A quadcopter's 2.6 kg battery slides in from the tail, and two of these, one on each side behind it, keep it against its front stop with about 25 N between them when the door is shut. The gap from the door's inner face to the pack is 15.4 mm and can stray by 1.7 mm; a raised frame on the door encloses 92 x 30 mm with 3.5 mm corners, and the pack's finger pocket takes the middle 60 mm of that width, so only the strips beside it can be pressed. Rain may get in while the door is open, and 800 pieces are used a year.

The pad has to be a soft spring that forgives 1.7 mm of stray, so it is a block of closed-cell foam, which does not soak up rain. It is 20 mm thick in a 15.4 mm gap: squeezed by 4.6 mm, or 23%, and still by 2.9 mm when the gap is at its widest.

Beside the finger pocket the frame leaves a strip 16 mm wide and 30 mm high. The pad fills it with 15 x 29 mm, and its 3 mm corners clear those of the frame. Over 435 mm² its share of 12.5 N is 29 kPa; the foam's grade is to be tested against that.

A laser cuts it from sheet without a die, and changing the outline costs nothing if the force comes out wrong.

The part in build123d (millimetres):

```python
"""Door pad."""

from build123d import *

DOOR_PAD = (15, 29, 20)


def shape(points, radius=0, on=Plane.XY):
    """A sketch of one polygon, with round corners."""
    with BuildSketch(on) as sketch:
        area = sum(a[0] * b[1] - a[1] * b[0] for a, b in zip(points, [*points[1:], points[0]]))
        Polygon(*(points if area > 0 else points[::-1]), align=None)
        if radius:
            fillet(sketch.vertices(), radius)
    return sketch.sketch


def pad(width, length, radius=0, at=(0, 0), on=Plane.XY):
    return shape([(at[0] + i * width / 2, at[1] + j * length / 2) for i, j in ((-1, -1), (1, -1), (1, 1), (-1, 1))], radius, on)


def foam(width, length, thickness):
    with BuildPart() as part:
        extrude(pad(width, length, 3), thickness)
    return part.part


result = foam(*DOOR_PAD)
```
